Between two links of a robot arm there is an open gap, 5 mm wide, with screw heads in it. One side of the gap turns against the other at up to 30 rpm. We need a ring that closes it over the screws and gives a rubber band outside it something to lie on.

The screw heads reach 55.54 mm from the axis. The rubber band is 1.5 mm thick and may stand 0.3 mm proud of the housings, which are 116 mm across. The ring can only be fitted after the links are screwed together, and must come off again by hand to reach the screws. It runs dry. Make it for 9,000 a year.

The band's place fixes the outside: 58 + 0.3 − 1.5 = 56.8 mm radius. The screw heads end at 55.54 mm, so a wall of 1 mm leaves about 0.26 mm of air over them while the ring's slit is open, as drawn.

The ring is 4.7 mm high in the 5 mm gap. With 0.3 mm to spare it is never clamped between the turning faces. It still touches one or the other, at about 0.18 m/s and without grease, which is why it is PTFE.

A closed ring, 111.6 mm inside, wouldn't pass a 116 mm housing without being stretched. One slit, 1.2 mm wide, lets it spring open, pass over and close again; the rubber band then holds it shut. Closing the slit takes 1.2 / 2π = 0.19 mm off the radius, so the ring still clears the screw heads, but by about 0.07 mm, and the band stands about 0.1 mm proud. That leaves a plain piece of tube, cut to length and slit, with no mould.

The part in build123d (millimetres):

```python
"""Large slide ring."""

from build123d import *

SHOULDER_OFFSET = 135.85
WRIST_STEP = 94.65
SEAT_PLAY = 0.012
BUSH_FLANGE = 0.8
RELIEF_W = 1.1
SLIDE_RING_T, SLIDE_RING_SLIT, FLAT_RING_T, FLAT_RING_PROUD = 1, 1.2, 1.5, 0.3
SEAL_STEP = 1
PIN_D = 9
PIN_SUNK = 2
STAR_LIFT, STAR_T, SHIM_T = 7.7, 1.52, 0.5
PRELOAD_FITTED = 1
MAGNET_H = 5
OPTICAL_H, OPTICAL_GAP = 1, 0.75  # the motor encoder's chip, and its gap to the disc
POST_H = 12
PLATE_T = 3
PLATE_BOSS_H = 3
BOARD_T = 1.6
POST_PILOT = 1.2
BRIDGE_T = 3


class Large:
    """Base, shoulder and elbow: gear size 25."""
    name = "Large"
    r, port, rim, gap, wall = 58, 67, 3.5, 5, 3
    out = SHOULDER_OFFSET - port
    seam, slope, crown, crown_slope, lid_edge = 35.5, 23, 61, 10, 11
    lid_r, standoffs = 50, {45: 30, 315: 30, 135: 18, 225: 18}  # angle: length
    bolt, bolt_l, bolt_r, bolt_steps, thread_l = 4, 12, 51.5, 12, 9
    hex_af, hex_h, washer_d, washer_t, align_l = 7, 2.8, 8, 0.8, 16
    keyhole, twist, spigot_r, spigot_bore, rib_w, port_floor = 8.6, 11, 46.5, 43.5, 8, 26
    gear_r, seat_z, shoulder_t, ring_h, brim_t = 55, -22, 6.5, 18, 3
    spline_r, spline_z, spline_h, cup_r, race_r = 42.5, -55, 13, 30.7, 42
    gear_bolt_r, gear_bolts, gear_bolt_l, out_bolt_r, out_bolts, out_bolt_l, out_grip = 51, 12, 25, 38.5, 16, 16, 8
    hub_r, seal_w, input_seal_r, cover_r, cover_t = 45, 7, 21, 46.5, 1.5
    cam_r, cam_lift, cam_w = 24, 0.3, 9
    stator_r, rotor_r, rotor_seat, stack_z, stack_h, turns_h, front_turns_h = 42.5, 24.5, 15, -15, 20, 6, 4.5
    can_r, room_r, back_z, back_t = 45.5, 53.2, 16, 4
    bearing, journal, inner_ring, bearing_r, bearing_w, lip_t = "6805", 12.5, 14.4, 18.5, 7, 1.5
    shaft_r, shaft_bore, axle_r, axle_bore = 14, 9.5, 9, 7
    clip_t, groove_r, groove_w, shim_r = 1.2, 11.95, 1.3, 17.5  # DIN 471 and DIN 988
    star_newtons, preload_newtons = 400, 50  # with MoS2 paste, friction 0.16, the brake slips at 190 Nm on the output
    wave_turns, wave_strip, wave_free, wave_fitted, preload_waves, preload_strip = 5, 0.4, 5, 3, 4, 0.38
    pin_at, leads_at, way_at, stage_angle = (26, 120), (38, 255), (47, 0), 290  # radius and angle
    post_r, post_angles, post_d, post_pilot, post_screw, post_screw_l = 41, (90, 210, 330), 8.6, 7, 3, 16
    dowel_r, dowel_angles, bundle_r = 46, (165, 345), 2.2
    plate_r, board_r, disc_r, magnet_r, land = 53.3, 51, 16, 14, (22, 36, 22)  # land: from, to, width
    slot, leads_w, way_w, star_root, motor_socket_r = (13, 6.5), 9, 13, 17.5, 42.5
    sockets = {"axle power": (22, -10, 90), "port power": (29, 19, 0), "axle bus": (21, 6, 90), "port bus": (41, 13, 0), "brake": (-28, 13, 60), "wrist power": (13, 18, 0)}  # x, y, angle
    arch, motor_leads, brake_leads = 56, ("AWG16", 11.1, 2.6, 58, (33, 48)), 20  # leads: size, amps, pitch, length, radius and level of their bow
    gear_size, rated, peak, motor = 25, 100, 150, "48 V 450 W, 0.127 Nm/A"
    grams = {"stator": 620, "rotor": 175, "flexspline": 150, "wave generator": 130, "circular spline": 240, "crossed roller outer ring": 420, "crossed roller inner ring": 320}


class Small:
    """The three wrists: gear size 14."""
    name = "Small"
    r, port, rim, gap, wall = 37.5, 45.5, 3, 4, 2.5
    out = WRIST_STEP - port
    seam, slope, crown, crown_slope, lid_edge = 24.5, 22, 55, 0, 7
    lid_r, standoffs = 29.5, {60: 25, 180: 25, 300: 25}
    bolt, bolt_l, bolt_r, bolt_steps, thread_l = 3, 10, 32, 10, 7.5
    hex_af, hex_h, washer_d, washer_t, align_l = 5.5, 2, 6, 0.5, 12
    keyhole, twist, spigot_r, spigot_bore, rib_w, port_floor = 6.8, 14, 28, 25.5, 6.5, 17
    gear_r, seat_z, shoulder_t, ring_h, brim_t = 35, -15.5, 5.5, 14.5, 2.5
    spline_r, spline_z, spline_h, cup_r, race_r = 25, -39, 8, 17, 25
    gear_bolt_r, gear_bolts, gear_bolt_l, out_bolt_r, out_bolts, out_bolt_l, out_grip = 32, 8, 20, 22, 8, 12, 6.5
    hub_r, seal_w, input_seal_r, cover_r, cover_t = 27.5, 5, 14, 29, 1.2
    cam_r, cam_lift, cam_w = 13.5, 0.17, 6
    stator_r, rotor_r, rotor_seat, stack_z, stack_h, turns_h, front_turns_h = 25, 14.5, 10, -11, 12, 4, 2.5
    can_r, room_r, back_z, back_t = 27.8, 33, 9.5, 3.5
    bearing, journal, inner_ring, bearing_r, bearing_w, lip_t = "6803", 8.5, 9.95, 13, 5, 1.5
    shaft_r, shaft_bore, axle_r, axle_bore = 9.5, 6.75, 6.3, 5
    clip_t, groove_r, groove_w, shim_r = 1, 8.1, 1.1, 12  # DIN 471 and DIN 988
    star_newtons, preload_newtons = 80, 30  # with MoS2 paste, friction 0.16, the brake slips at 26 Nm on the output
    wave_turns, wave_strip, wave_free, wave_fitted, preload_waves, preload_strip = 2, 0.25, 3.4, 2, 3, 0.3
    pin_at, leads_at, way_at, stage_angle = (20.5, 140), (21, 280), (28.5, 0), 238
    post_r, post_angles, post_d, post_pilot, post_screw, post_screw_l = 23.5, (80, 200, 320), 7.1, 5.5, 2.5, 12
    dowel_r, dowel_angles, bundle_r = 29, (164, 322), 1.7
    plate_r, board_r, disc_r, magnet_r, land = 33, 33, 12, 9.5, (16, 24.5, 13)
    slot, leads_w, way_w, star_root, motor_socket_r = (9.5, 5), 7, 9, 13.5, 28.2
    sockets = {"axle power": (8, 15, 150), "port power": (23.5, 13, 120), "axle bus": (17, 4.5, 90), "port bus": (26, -12, 0), "brake": (-6.5, 25.5, 15)}
    arch, motor_leads, brake_leads = 49, ("AWG22", 2, 1.6, 60, (23, 49)), 18
    gear_size, rated, peak, motor = 14, 11, 28, "48 V 90 W, 0.09 Nm/A"
    grams = {"stator": 140, "rotor": 32, "flexspline": 42, "wave generator": 24, "circular spline": 56, "crossed roller outer ring": 160, "crossed roller inner ring": 95}


for s in (Large, Small):  # levels along a module's axis, from the output face to the magnet ring
    s.face_z = -s.out
    s.rim_z = s.face_z + s.rim
    s.mouth_z = s.rim_z + s.gap
    s.hub_z = s.spline_z + 3
    s.front_bearing_z = s.spline_z - 0.5 - s.bearing_w
    s.preload_z = s.front_bearing_z - PRELOAD_FITTED
    s.cam_z = s.spline_z + 1.5
    s.ring_z = s.seat_z - s.ring_h
    s.shoulder_z = s.seat_z + s.shoulder_t
    s.stack_top = s.stack_z + s.stack_h
    s.rear_bearing_z = s.back_z - s.lip_t - s.bearing_w
    s.star_z = s.back_z + STAR_LIFT
    s.collar_z, s.clip_z = s.star_z - s.wave_fitted, s.star_z + STAR_T + SHIM_T
    s.plate_z = s.back_z + POST_H
    s.deck_z = s.plate_z + PLATE_T
    s.board_z = s.deck_z + PLATE_BOSS_H
    s.disc_z, s.shaft_top = s.board_z - 5.5, s.board_z - OPTICAL_H - OPTICAL_GAP
    s.magnet_z = s.board_z + BOARD_T + BUSH_FLANGE + 0.3
    s.axle_top = s.magnet_z + MAGNET_H
    s.bridge_z = s.axle_top + 1 + BRIDGE_T
    s.pin_z, s.post_z = s.back_z - PIN_SUNK, s.plate_z + POST_PILOT
    s.seal_r, s.track_r = s.gear_r + SEAL_STEP, s.rotor_seat + 1
    s.disc_seat, s.magnet_seat, s.axle_seat = s.journal - 0.5, s.axle_r - 0.3, s.axle_r + 0.2
    s.bearing_seat = s.bearing_r + SEAT_PLAY
    s.reliefs = (s.front_bearing_z + s.bearing_w - RELIEF_W, s.rear_bearing_z)
    s.star_tip = s.pin_at[0] - PIN_D / 2 + 2
    s.rib_angles = [k * 360 / s.bolt_steps for k in range(s.bolt_steps)]
    s.bolt_angles = [a for a in s.rib_angles if a % 180]
    s.gear_angles = [(k + 0.5) * 360 / s.gear_bolts for k in range(s.gear_bolts)]
    s.out_angles = [(k + 0.5) * 360 / s.out_bolts for k in range(s.out_bolts)]
UP = (Align.CENTER, Align.CENTER, Align.MIN)


def ring(inner, outer, height, z=0):
    with BuildPart() as part:
        with BuildSketch(Plane.XY.offset(z)):
            Circle(outer)
            Circle(inner, mode=Mode.SUBTRACT)
        extrude(amount=height)
    return part.part


def slide_ring_r(s):
    return s.r + FLAT_RING_PROUD - FLAT_RING_T


s = Large

with BuildPart() as part:
    add(ring(slide_ring_r(s) - SLIDE_RING_T, slide_ring_r(s), s.gap - 0.3))
    with Locations((slide_ring_r(s), 0, 0)):
        Box(4 * SLIDE_RING_T, SLIDE_RING_SLIT, s.gap, align=UP, mode=Mode.SUBTRACT)

result = part.part
```
